The bottom cover of a pool robot must come off by hand, and a catch near its left front corner holds it to the frame. Left is as seen from the front. Measure x to the left of the centre plane, y rearward from the roller's axis and z up from the underside of the roller's foam rings. The frame offers a tab that starts at x = 123 and runs outward, from y = 68 to 79, with its top at z = 22.8; behind that, from y = 80 to 105, a frame wall stands at x = 122.4 above z = 20. The cover has a screw boss at (103, 88), top at z = 23, for an ST2.9 screw, and its underside is at z = 10. An opening for the catch runs through the cover's floor from x = 115.5 out to its edge, from y = 79.5 to 101.5. A thumb reaches in from the side below z = 36. The catch bears 35 N when the robot is lifted full of water, and engages by itself when the cover is pushed up. Sand and chlorine are everywhere. 20,000 a year.

A catch that springs back by itself saves a separate spring, so I make hook, spring and thumb pad as one acetal moulding. Acetal stands repeated bending and needs no grease.

The spring is an upside-down U with legs 2 mm thick, its top at z = 50. The inner leg ends in a tab screwed to the cover, and the outer one carries the barb. The barb laps the frame's tab by 1.6 mm with 0.35 mm of play above it. Its underside is flat, so load doesn't push it off. Its sloping top lets the frame's tab push it aside as the cover goes up.

To release, it moves about 2 mm. If the outer leg's straight 21 mm did all the bending, the strain would be 1.5 x 2 x 2/21² = 1.4%. The rest of the U shares it, so the real figure is lower.

The thumb pad passes under the frame's wall and turns up outside it, where it can be pressed inward.

CAD program (CadQuery, mm):

```python
"""Left latch. Here x runs to the right as seen from the front, so the latch lies at negative x."""

import math
import cadquery as cq

WALL = 2.8
DRAFT = 1.0
SMALL_CLEAR = 3.2
KEEL_Z = 20
LATCH_TAB = (123, 68, 79)
COVER_Z = 10
LATCH_Y, LATCH_X, LATCH_TOP, LATCH_SCREW, LATCH_SEAT_Z = (69, 80, 101), (110, 119.5, 138), 50, (103, 88), 23


def slope(angle):
    return math.tan(math.radians(angle))


def prism(points, y0, y1):
    """The outline in x and z, drawn from y0 to y1."""
    return cq.Workplane("XZ", origin=(0, y0, 0)).polyline(points).close().extrude(y0 - y1)


LATCH_T = 2
LATCH_TAB_T = 3
LATCH_BARB = 1.6
LATCH_PLAY = 0.35


def make_latch_right():
    """A spring of U section: its barb rests on a tab of the frame until the pad is pressed in."""
    (y0, y1, y2), (x0, x1, x2), tab = LATCH_Y, LATCH_X, KEEL_Z + WALL + LATCH_PLAY
    r = (x1 + LATCH_T - x0) / 2

    spring = prism([(x0 - 0.5, COVER_Z - 1), (x1 + LATCH_T + 0.4, COVER_Z - 1), (x1 + LATCH_T, LATCH_TOP), (x0, LATCH_TOP)], y0, y2)
    spring = spring.edges("|Y and >Z").fillet(r - 0.1)

    # Screw tab, pad and barb
    seat = (
        cq.Workplane("XY", origin=(LATCH_SCREW[0] - 5, y1, LATCH_SEAT_Z))
        .box(x0 + 1 - (LATCH_SCREW[0] - 5), y2 - 5 - y1, LATCH_TAB_T, centered=False)
        .edges("|Z and <X")
        .fillet(3)
    )
    pad = prism(
        [
            (x1 + 1, COVER_Z - 1),
            (x2 - 3, COVER_Z - 1),
            (x2, COVER_Z + 2),
            (x2 - 0.15, KEEL_Z - 1),
            (x2 - 2, KEEL_Z - 1),
            (x2 - 2.2, COVER_Z + 3),
            (x2 - 3.7, COVER_Z + 1.5),
            (x1 + 1, COVER_Z + 1.5),
        ],
        y1,
        y2,
    )
    barb = prism(
        [(x1 + 1, tab), (LATCH_TAB[0] + LATCH_BARB, tab), (LATCH_TAB[0] + LATCH_BARB, tab + 0.8), (x1 + 1, tab + 8)],
        y0,
        y1 - 1.5,
    )

    # Inside of the U, open below the seat
    inner = prism(
        [
            (x0 - 5, 0),
            (x1 + 0.5, 0),
            (x1, LATCH_TOP - LATCH_T),
            (x0 + LATCH_T, LATCH_TOP - LATCH_T),
            (x0 + LATCH_T - 0.4, LATCH_SEAT_Z),
            (x0 - 5, LATCH_SEAT_Z),
        ],
        y0 - 1,
        y2 + 1,
    )
    inner = inner.edges("|Y and >Z").fillet(r - 2.1)

    # Room for the keel, with draft on its end wall
    keel_top = KEEL_Z + 0.3
    keel = (
        cq.Workplane("YZ", origin=(x0, 0, 0))
        .polyline([(y0 - 2, 0), (y1 + keel_top * slope(DRAFT), 0), (y1, keel_top), (y0 - 2, keel_top)])
        .close()
        .extrude(x2 + 1 - x0)
    )
    screw = cq.Workplane("XY").moveTo(*LATCH_SCREW).circle(SMALL_CLEAR / 2).extrude(LATCH_TOP)

    # Draft on both sides of the latch
    sides = (
        cq.Workplane("XY", origin=((x0 + x2 - 15) / 2, (y0 + y2) / 2, COVER_Z - 1))
        .rect(x2 - x0 + 25, y2 - y0)
        .extrude(LATCH_TOP + 1 - (COVER_Z - 1), taper=0.6)
    )
    return spring.union(seat).union(pad).union(barb).cut(inner).cut(keel).cut(screw).intersect(sides)


result = make_latch_right().mirror("YZ")
```
